- Closes the belt room on the left side of a welding robot's forearm against spatter, dust and knocks. Fitters take it off to reach the belt.
- Datum: the wrist's bend axis at x 0, z 0; y 0 is the flat seam.
- Seam outline: radius 52.5 round the datum, and two rear corners of radius 25 at (−415, −27) and (−415, −68). The upper edge is hollow, radius 400 about (−310, 398); the lower edge bulges, radius 600 about (−340, 507). Straight tangents join the arcs.
- M4 threads at (−340, −7), (−238, −0.5), (−145, 18.5), (−50, 38), (47.5, 0), (−46, −54), (−145, −67.3), (−242, −80), (−342, −88), (−435, −48).
- Shaft ends turn at (0, 0) and (−378, −56), up to y 15.5.
- Nothing may stand beyond y 22.
- Yearly need: 3,000.

A shallow, open shell nearly 500 mm long suits die casting in A380: 3,000 a year pay for a simple two-part die, and metal stands up to spatter where plastic would melt.

The wall is 3 mm, thinning to 2.7 mm at the scallops, and the cover is 20 mm deep. That leaves 17 mm inside, 1.5 mm over the highest screw head on the shafts.

The sides rise almost straight for 7 mm and then lean in by about 7 mm to the top. This clears the die, and turns a knock against a fixture into a glancing one. The outer rim is rounded with 6 mm.

At each of the ten screws the side is scalloped inward down to a foot 5 mm thick. The heads sit below the top face, a straight key reaches them, and the M4 × 12 screws stay short. The scallops open outward and draw with the die, so only the holes are drilled.

The model, in build123d:

```python
"""Left cover, drawn in the forearm's frame: the bend axis is at x 640, z 0 and the seam at y 70."""

import math
from functools import cache
from typing import NamedTuple
from build123d import *

WRIST_X = 640
CUT = Mode.SUBTRACT


def outline(circles, inset=0):
    """The face inside a band drawn anticlockwise round circles (x, y, r); a negative r is a hollow, 0 a sharp corner."""
    circles = [(Vector(x, y), r - inset) for x, y, r in circles]
    pairs = list(zip(circles, circles[1:] + circles[:1]))
    heads = [math.atan2(b.Y - a.Y, b.X - a.X) + math.asin((r - s) / (b - a).length) for (a, r), (b, s) in pairs]
    on = lambda centre, r, head: centre + Vector(math.sin(head), -math.cos(head)) * r
    edges = []
    for k, ((a, r), (b, s)) in enumerate(pairs):
        if r:
            sweep = (heads[k] - heads[k - 1]) % math.tau - math.tau * (r < 0)
            edges.append(Edge.make_three_point_arc(*(on(a, r, heads[k - 1] + sweep * f) for f in (0, 0.5, 1))))
        edges.append(Edge.make_line(on(a, r, heads[k]), on(b, s, heads[k])))
    return Face(Wire(edges))


def tapered(circles, levels, at=Plane.XY, edges=(0, 0)):
    """An outline drawn through levels (height, inset), with a radius on its first and last rim."""
    solid = Solid.make_loft([at.offset(z) * outline(circles, inset).outer_wire() for z, inset in levels], ruled=True)
    for r, (z, _) in zip(edges, (levels[0], levels[-1])):
        if r:
            solid = solid.fillet(r, [e for e in solid.edges() if abs(at.to_local_coords(e @ 0.5).Z - z) < 1e-4])
    return solid


def turned(profile, at=Plane.XY):
    """A profile of corners (diameter, height) or (diameter, height, fillet), revolved about the plane's normal."""
    with BuildPart() as part:
        with BuildSketch(Plane(at.origin, x_dir=at.x_dir, z_dir=-at.y_dir)) as half:
            with BuildLine():
                Polyline([(p[0] / 2, p[1]) for p in profile], close=True)
            make_face()
            for d, z, r in (p for p in profile if len(p) > 2):
                fillet(half.vertices().sort_by_distance((d / 2, z))[0], r)
        revolve(axis=Axis(at.origin, at.z_dir))
    return part.solid()


def rod(d, z0, z1, at=Plane.XY):
    return Solid.make_cylinder(d / 2, abs(z1 - z0), at.offset(min(z0, z1)))


PITCH = {3: 0.5, 4: 0.7, 5: 0.8, 6: 1, 8: 1.25, 10: 1.5, 12: 1.75, 16: 2}
CLEARANCE = {3: 3.4, 4: 4.5, 5: 5.5, 6: 6.6, 8: 9, 10: 11, 12: 13.5, 16: 18}
HEAD_D = {3: 5.5, 4: 7, 5: 8.5, 6: 10, 8: 13, 10: 16, 12: 18, 16: 24}
KEY_AF = {3: 2.5, 4: 3, 5: 4, 6: 5, 8: 6, 10: 8, 12: 10, 16: 14}


class Screws(NamedTuple):
    """A set of screws: grip is what lies under the head, at are points on the tapped face, way points to the heads, sunk is the counterbore's depth."""
    m: int
    length: float
    grip: float
    way: tuple
    at: list
    sunk: float = 0

    @property
    def thread(self):
        return self.length - self.grip + 2 * PITCH[self.m]

    @property
    def drilled(self):
        return self.thread + 2 * PITCH[self.m]

    def planes(self):
        return [Plane(p, z_dir=self.way) for p in self.at]

    def tapped(self):
        core = self.m - PITCH[self.m]
        hole = turned([(0, 0), (self.m, 0), (self.m, -self.thread), (core, -self.thread), (core, -self.drilled), (0, -self.drilled - 0.3 * core)])
        return [plane * hole for plane in self.planes()]

    def cleared(self):
        holes = [rod(CLEARANCE[self.m], 0, self.grip, plane) for plane in self.planes()]
        return holes + [rod(HEAD_D[self.m] + 1, self.grip, self.grip + self.sunk, plane) for plane in self.planes() if self.sunk]

    def seen_from(self, plane):
        way = plane.to_local_coords(plane.origin + Vector(self.way))
        return self._replace(way=tuple(round(v) for v in way), at=[tuple(plane.to_local_coords(Vector(p))) for p in self.at])

    def threads(self, depth=None):
        return [{"male": False, "d": self.m, "pitch": PITCH[self.m], "from": p, "to": Vector(p) - Vector(self.way) * (depth or self.thread)} for p in self.at]

    def fitted(self, *frames):
        return [frame * plane.offset(self.grip).location * make_cap_screw(self.m, self.length) for frame in frames for plane in self.planes()]


@cache
def make_cap_screw(m, length):
    with BuildPart() as screw:
        add(turned([(0, -length), (0.8 * m, -length), (m, 0.1 * m - length), (m, 0), (HEAD_D[m], 0), (HEAD_D[m], 0.9 * m), (HEAD_D[m] - 0.2 * m, m), (0, m)]))
        with BuildSketch(Plane.XY.offset(m)):
            RegularPolygon(KEY_AF[m] / 2, 6, major_radius=False)
        extrude(amount=-0.55 * m, mode=CUT)
    return screw.part


TIP_R = 52.5
SEAM_Y = 70
COVER_DEPTH = 20
PRONG = [(225, -68, 25), (300, 507, 600), (WRIST_X, 0, TIP_R), (330, 398, -400), (225, -27, 25)]
COVER_WALL = 3


def scallops(rim, points, r, levels, at=Plane.XY):
    """A notch at each screw of a cover, open to its rim."""
    edge, notches = outline(rim).outer_wire(), []
    for p in map(Vector, points):
        out = p + (edge.closest_points(p)[0] - p).normalized() * 10
        notches.append(tapered([(p.X, p.Y, r), (out.X, out.Y, r + 4)], levels, at))
    return notches


COVER_POINTS = [(300, -7), (402, -0.5), (495, 18.5), (590, 38), (687.5, 0), (594, -54), (495, -67.3), (398, -80), (298, -88), (205, -48)]
COVER_SCREWS = {side: Screws(4, 12, 5, (0, side, 0), [(x, side * SEAM_Y, z) for x, z in COVER_POINTS]) for side in (1, -1)}
COVER_BEVEL = 7


def cover_notches(r, low):
    return scallops(PRONG, COVER_POINTS, r, [(SEAM_Y + low, 0), (SEAM_Y + COVER_DEPTH + 1, -1)], Plane.XZ)


@cache
def cover_skin():
    return tapered(PRONG, [(SEAM_Y, 0), (SEAM_Y + 7, 0.4), (SEAM_Y + COVER_DEPTH, COVER_BEVEL)], Plane.XZ, (0, 6)) - cover_notches(4.2, COVER_SCREWS[-1].grip)


@cache
def cover_room():
    levels = [(SEAM_Y, COVER_WALL), (SEAM_Y + 6, COVER_WALL + 0.4), (SEAM_Y + COVER_DEPTH - COVER_WALL, COVER_WALL + COVER_BEVEL - 1.2)]
    return tapered(PRONG, levels, Plane.XZ, (0, 3)) - cover_notches(6.8, -1)


def make_right_cover():
    with BuildPart() as cover:
        add(cover_skin())
        add([cover_room(), *COVER_SCREWS[-1].cleared()], mode=CUT)
    return cover.part


with BuildPart() as cover:
    add(make_right_cover().mirror(Plane.XZ))

result = cover.part
```
